The head of a tabletop robot nods on a small servo lying on its side, and this piece joins the servo's horn to the shelf that carries the head. Measure from the nod axis, y back and z up. The horn is a double arm set upright against the piece's inner face, with 1.4 mm screws 6.5 mm above and below the axis, driven from the horn's side and reaching 3 mm past its face. Its centre screw has a 3.2 mm head and must be reached through the piece.

The shelf's underside lies at z = 20. It is 3 mm thick and 18 mm deep, and is held by two 2 × 12 mm screws from above at y = −6 and 4, set 3.25 mm out from the horn's face. A hand may press on the head with 20 N, 15 mm to the inner side of the piece's mid-plane. Oak elsewhere on the robot is on show. We build 50 a year.

Screws enter this piece from its face and from its top edge, so it needs real thickness. Routed oak 6.5 mm thick puts the shelf's screws in the middle of the edge, with 9 mm of grip, and matches the wood on show.

The side load bends it by 20 × 15 = 300 N·mm. At the nod axis the piece is about 14.5 mm wide, less the centre hole, which leaves 10.7 × 6.5²/6 = 75 mm³ and about 4 MPa. The grain must run upright: oak bears about 90 MPa along the grain, but only about 5 MPa across it. The shelf's screws then sit in end grain. The load levers the shelf about the seat's inner edge, 2.25 mm from the screws, and pulls them with 20 × (15 − 2.25)/2.25 = 113 N in all; each holds some 300 N even there.

The outline widens from about 13 mm above the bottom corners to 19 mm just under the shelf, giving a long seat fore and aft. A 3.8 mm hole on the axis passes the centre screw's head and the driver. The horn's screws get 1 mm pilots and the shelf's get 1.4 mm pilots, which run 1 mm past the screws' tips. The bottom corners are rounded to 5 mm.

The part in FreeCAD (millimetres):

```python
"""Head bracket, lying flat: from the nod axis, x is back and y is up; z runs from the middle of the thickness toward the horn."""

import FreeCAD as App
import Part
from FreeCAD import Vector
from math import sin, tan

WOOD = 6.5
EASE = 1  # radius on all edges
CORNER = 1.6  # radius of the two top corners
PILOT = 1.4
SMALL_PILOT = 1
PILOT_RUN = 1  # past a screw's tip
ARM_HOLES = 6.5
MICRO_ACCESS_D = 3.8
BRACKET_TOP = 20
BRACKET_OUTLINE = [(-6, -10, 5), (6, -10, 5), (8.5, BRACKET_TOP, CORNER), (-11, BRACKET_TOP, CORNER)]
BRACKET_SCREWS, BRACKET_SCREW_L = (-6, 4), 12
FRAME_T = 3


def outline(corners):
    """A face through (x, y, radius) corners."""
    points = [Vector(x, y, 0) for x, y, _ in corners]
    arcs = []
    for i, (_, _, radius) in enumerate(corners):
        point = points[i]
        back = (points[i - 1] - point).normalize()
        ahead = (points[(i + 1) % len(points)] - point).normalize()
        half = back.getAngle(ahead) / 2
        reach = radius / tan(half)
        middle = point + (back + ahead).normalize() * (radius / sin(half) - radius)
        arcs.append((point + back * reach, middle, point + ahead * reach))
    edges = []
    for i, (start, middle, end) in enumerate(arcs):
        edges.append(Part.Arc(start, middle, end).toShape())
        edges.append(Part.LineSegment(end, arcs[(i + 1) % len(arcs)][0]).toShape())
    return Part.Face(Part.Wire(edges))


HOLES = [(0, 0, MICRO_ACCESS_D), (0, -ARM_HOLES, SMALL_PILOT), (0, ARM_HOLES, SMALL_PILOT)]

face = outline(BRACKET_OUTLINE)
face.translate(Vector(0, 0, -WOOD / 2))
piece = face.extrude(Vector(0, 0, WOOD))
rims = [e for e in piece.Edges if abs(abs(e.CenterOfMass.z) - WOOD / 2) < 1e-4]
piece = piece.makeFillet(EASE, rims)

for x, y, diameter in HOLES:
    piece = piece.cut(Part.makeCylinder(diameter / 2, WOOD + 2, Vector(x, y, -WOOD / 2 - 1)))
for x in BRACKET_SCREWS:
    depth = BRACKET_SCREW_L - FRAME_T + PILOT_RUN
    piece = piece.cut(Part.makeCylinder(PILOT / 2, depth, Vector(x, BRACKET_TOP, 0), Vector(0, -1, 0)))

result = piece
Part.show(result)
```
